- Anchors the inner end of a hairspring to a small arbor in a dial gauge. The spring keeps the gear teeth in contact on one side.
- Datum: a shoulder on the arbor, 2.42 mm across. In front of it is a hardened steel seat, 2.02 mm in diameter and 2.35 mm long, with a 0.15 mm chamfer at its end.
- The spring is phosphor bronze strip, 0.1 mm thick and 0.5 mm wide along the arbor, centred 1.0 mm from the datum. Its straight inner leg points at the axis and ends 1.2 mm from it.
- Room: the first coil runs 2.15 mm from the axis. A fixed plate lies 2.5 mm from the datum, and the arbor can float 0.15 mm towards it.
- Spring torque is about 0.1 N·mm, always one way. The arbor turns 68° at full scale.
- Dry indoor use; 8,000 a year.

The collet has to grip a smooth arbor and give a thin strip something to be soldered to. Brass C360 turns cleanly at this size and takes solder.

The 2.0 mm bore is pressed on the 2.02 mm seat. That stretches the bore by about 1 % (0.02 / 2.0), so the brass yields slightly and stays tight, with ample grip for 0.1 N·mm. The arbor's chamfer leads it on, and the shoulder sets its height.

At 3.6 mm outside, the wall is 0.8 mm thick, which gives the spring's leg 0.6 mm of soldered length. The first coil still clears it by 0.35 mm.

The cross hole is 0.55 mm because the strip's diagonal is 0.51 mm. It goes through one wall only, halfway along the 2 mm length, and so meets the spring at 1.0 mm. The front end keeps at least 0.35 mm from the plate when the arbor floats forward.

CAD program (build123d, mm):

```python
"""Collet."""

from math import cos, radians, sin
from build123d import *

ARBOR_D = 2
COLLET_D, COLLET_L, HAIR_HOLE = 3.6, 2, 0.55


def polar(r, angle):
    return (r * cos(radians(angle)), r * sin(radians(angle)))


def radial(angle, r, z):
    """A plane at radius r and height z that looks outward."""
    return Plane((*polar(r, angle), z), x_dir=(0, 0, 1), z_dir=(*polar(1, angle), 0))


def tube(bore, d, length):
    with BuildPart() as ring:
        with BuildSketch():
            Circle(d / 2)
            Circle(bore / 2, mode=Mode.SUBTRACT)
        extrude(amount=length)
    return ring.part


with BuildPart() as collet:
    add(tube(ARBOR_D, COLLET_D, COLLET_L))
    with Locations(radial(0, COLLET_D / 2, COLLET_L / 2)):
        Hole(HAIR_HOLE / 2, COLLET_D / 2)

result = collet.part
```
